Two fixed gear pins in a small servo end in the nylon top case, and nylon alone would let them work loose. Design the bush that goes between; one pattern serves both places, so 6,000 a year.

Take the mouth of the nylon boss as zero. The boss is 6 mm across and has a 4.0 mm blind hole, 2.5 mm deep. The hardened pins are 2 mm m6 and reach 1.9 and 2.05 mm into it. They must slide in when the case is closed. A steel gear turns on each pin, with its end face 0.25 mm outside the mouth, and must run against the bush rather than the nylon. The pin pushes sideways with up to 100 N. Greased, up to 60 °C.

The bush spreads the pin's load. The chamfers carry nothing. On the pin, 100 N over about 2 × 1.8 mm is 28 MPa. On the nylon, over 4.1 × 2.1 mm, it falls to about 12 MPa.

Brass C360 turns and knurls cleanly from bar, and a greased steel gear can rub on it. The bush is 2.7 mm long, so it fills the hole and stands 0.2 mm out of the boss. That leaves 0.05 mm to the gear and keeps the gear off the nylon.

The outside is knurled to 4.1 mm, 0.1 mm over the hole, and grips without glue. Both ends have a 0.3 mm chamfer, so the bush starts straight and can go in either way round.

The bore is reamed to 2.01 mm, +0.01/0, which leaves 0.002 to 0.018 mm on the pin: a sliding fit with next to no shake. Chamfers of 0.15 mm guide the pin in.

The part in build123d (millimetres):

```python
"""Pin bush. z = 0 is the end at the gear, 0.2 mm outside the boss's mouth, and +z runs into the hole. The knurl is drawn as a plain cylinder over its crests."""

from build123d import *

EDGE = 0.15
BUSH_D = 4
BUSH_L = 2.7
BUSH_BORE = 2.01
BUSH_PRESS = 0.1
LEAD_IN = 0.3
UP = (Align.CENTER, Align.CENTER, Align.MIN)

with BuildPart() as bush:
    Cylinder((BUSH_D + BUSH_PRESS) / 2, BUSH_L, align=UP)
    chamfer(bush.edges().filter_by(GeomType.CIRCLE), LEAD_IN)
    Cylinder(BUSH_BORE / 2, BUSH_L, align=UP, mode=Mode.SUBTRACT)
    chamfer(bush.edges().filter_by(GeomType.CIRCLE).group_by(SortBy.RADIUS)[0], EDGE)

result = bush.part
```
